The front axle of a small four-wheeled robot swivels about a fore-and-aft spindle. This part joins the spindle to the steering pins at both ends.
- Datum: the axle's centre, midway between the wheels.
- The spindle is steel, 40 mm across, and its axis is 5 mm below the datum.
- The steering pins stand 215 mm to each side. Steel plates that hold them lie 60 mm apart, above and below, and reach inward to 112 mm.
- The steering knuckles' corners sweep in to 187 mm.
- Just past full lock a stop on the steering arm strikes the rear face 157 mm out, 15 to 23 mm above the datum.
- Worst load: a kerb blow estimated at 5.7 kN, rearward, 300 mm from the datum.
- Wet, salted roads. 60 a year.

The plates lie 60 mm apart, so a rectangular tube 60 mm high drops between them and is welded to both. Tube of 60 x 40 x 3 mm in S355 needs only a saw cut and a cap at each end, and one cross hole.

The kerb blow bends it backwards, across its 40 mm depth. Just outside the spindle that gives 5,700 N × 280 mm / 6,900 mm³, about 230 MPa against 355.

The tube is 330 mm long, and 336 mm over its caps. Each end at 165 mm reaches past the steering stop at 157. The caps end at 168 mm, and keep 19 mm from the knuckle's sweep.

The 40 mm hole goes through both upright walls, 5 mm below the middle. The spindle is welded in at front and back, so it fills the hole that would otherwise weaken the tube.

Open ends would let salt water in where paint doesn't reach, and it would rust the 3 mm walls from inside. So each end has a steel cap of 57 x 37 x 3 mm, welded on all round before the tube goes between the plates. The cap stands 1.5 mm inside the tube's outline. The bead lies in that step, and is dressed flush above and below so that the plates lie flat. The spindle's welds also run all round, and close the cross hole.

The part in CadQuery (millimetres):

```python
"""Axle beam. The origin is the axle's centre; z runs along the axle, x points down and y to the rear."""

import cadquery as cq

SWIVEL_DROP = 5
SPINDLE_SEAT = 40
BEAM_W = 40
BEAM_H = 60
BEAM_WALL = 3
BEAM_HALF = 165
END_CAP_T = 3
END_CAP_STEP = 1.5  # room for the cap's weld inside the tube's outline


def rounded_bar(length, width, height, radius):
    return cq.Workplane("XY").box(width, height, length).edges("|Z").fillet(radius)


def box_tube(length, width, height, wall):
    outer = rounded_bar(length, width, height, wall + 1)
    return outer.cut(rounded_bar(length, width - 2 * wall, height - 2 * wall, 1))


spindle_bore = (
    cq.Workplane("XZ")
    .center(SWIVEL_DROP, 0)
    .circle(SPINDLE_SEAT / 2)
    .extrude(BEAM_W, both=True)
)
beam = box_tube(2 * BEAM_HALF, BEAM_H, BEAM_W, BEAM_WALL).cut(spindle_bore)

# end caps, welded on all round
end_cap = rounded_bar(
    END_CAP_T,
    BEAM_H - 2 * END_CAP_STEP,
    BEAM_W - 2 * END_CAP_STEP,
    BEAM_WALL + 1 - END_CAP_STEP,
)
for side in (1, -1):
    beam = beam.union(end_cap.translate((0, 0, side * (BEAM_HALF + END_CAP_T / 2))))

result = beam
```
